- Drive wheel body of a floor-cleaning robot. It carries a soft tyre of 35 mm outer radius. 120,000 a year.
- Datum: the gearbox's face; distances along the axle toward the wheel.
- Axle: 8 mm round with flats 6 mm apart, from 5 to 13, with a 2.4 mm pilot hole in its end. Round and flats narrow by 1° a side toward that end.
- Bearing boss on the gearbox: 20 mm diameter, standing out to 5. Hair must be kept away from it. The bearing's inner ring, 10.6 mm in diameter, also ends at 5 and turns with the axle.
- Gear pin's boss on the gearbox: 4.6 mm diameter, 27.2 mm from the axle, standing out to 1.2.
- Room: the wheel housing's wall is at 21.
- Torque: 0.3 N m rated, 0.6 N m peak, both ways, 80 rpm.
- Load: up to 40 N when the robot lands on one wheel.
- Wet floors, dust, hair and fringes.

Hair winds in where a wheel meets its bearing, so the wheel is a dish that opens toward the gearbox. Its rim starts 1.5 mm from the gearbox's face, 0.3 mm clear of the gear pin's boss, and reaches 3.5 mm over the bearing boss, which makes the way in a bend.

PC-ABS, injection moulded, is tough enough for landings. Rim and disc are 2 mm thick, and six spokes of 1.4 mm tie the rim to the hub. The spokes end 4 mm short of the boss.

The hub's end is 10.4 mm in diameter, so that it meets only the bearing's inner ring. The hub takes the axle's flats over 8 mm. At 0.6 N m the pressure at the flats' edges is about 600 / (2 × 2.65² × 8 / 3) = 16 MPa, well within the material. A screw from the far face, sunk in an 8 mm recess, holds the wheel on.

The rim's radius of 30.5 mm leaves 4.5 mm for the tyre. Eight keys, 2 mm wide and 1 mm high, carry the torque into it. The wheel is 17 mm wide and stays 2.5 mm off the housing.

CAD program (CadQuery, mm):

```python
"""Wheel. z = 0 is the gearbox's face and the wheel lies toward -z, so the brief's 5 is z = -5."""

import cadquery as cq

WALL = 2
DRAFT, FREE_DRAFT = 0.6, 1.5  # the second where nothing fits closely
CORNER_R = 1  # inside corners between walls
CLEAR = {1.6: 1.8, 2: 2.3, 2.5: 2.8, 3: 3.3}
BEARING = {"683": (3, 7, 3), "684": (4, 9, 4), "688": (8, 16, 5), "6803": (17, 26, 5)}
WHEEL_W = 17
RIM_OUT = 30.5
WHEEL_Z = -1.5
AXLE_FLATS = 6
AXLE_END = -13


def level(z):
    return cq.Workplane("XY", origin=(0, 0, z))


def flats(d, across, z0, z1, draft):
    """A round section with two flats."""
    cheeks = level(z0).rect(2 * d, across).extrude(z1 - z0, taper=draft)
    return level(z0).circle(d / 2).extrude(z1 - z0, taper=draft).intersect(cheeks)


def rim_blank():
    """The wheel's rim, with keys that the tyre is moulded round."""
    keys = level(far).polarArray(RIM_OUT, 0, 360, 8).rect(2, 2).extrude(WHEEL_W, taper=DRAFT)
    return level(far).circle(RIM_OUT).extrude(WHEEL_W, taper=DRAFT).union(keys)


far, face = WHEEL_Z - WHEEL_W, -BEARING["688"][2]
floor = far + WALL

inside = (
    level(WHEEL_Z)
    .circle(RIM_OUT - 2)
    .extrude(floor - WHEEL_Z, taper=1)
    .faces("<Z")
    .edges()
    .fillet(CORNER_R)
)
hub = level(floor).circle(12.4 / 2).extrude(face - 1 - floor, taper=DRAFT)
shoulder = level(face - 1).circle(10.4 / 2).extrude(1, taper=FREE_DRAFT)
spokes = (
    level(floor)
    .polarArray(17.3, 0, 360, 6)
    .rect(23.5, 1.4)
    .extrude(face - 4 - floor, taper=DRAFT)
)
axle = flats(BEARING["688"][0] + 0.1, AXLE_FLATS + 0.1, face, AXLE_END, 1)
screw_head = level(far).circle(8 / 2).extrude(AXLE_END - WALL - far, taper=DRAFT)
screw = level(AXLE_END - WALL).circle(CLEAR[3] / 2).extrude(WALL)

result = (
    rim_blank()
    .cut(inside)
    .union(hub)
    .union(shoulder)
    .union(spokes)
    .cut(axle)
    .cut(screw_head)
    .cut(screw)
)
```
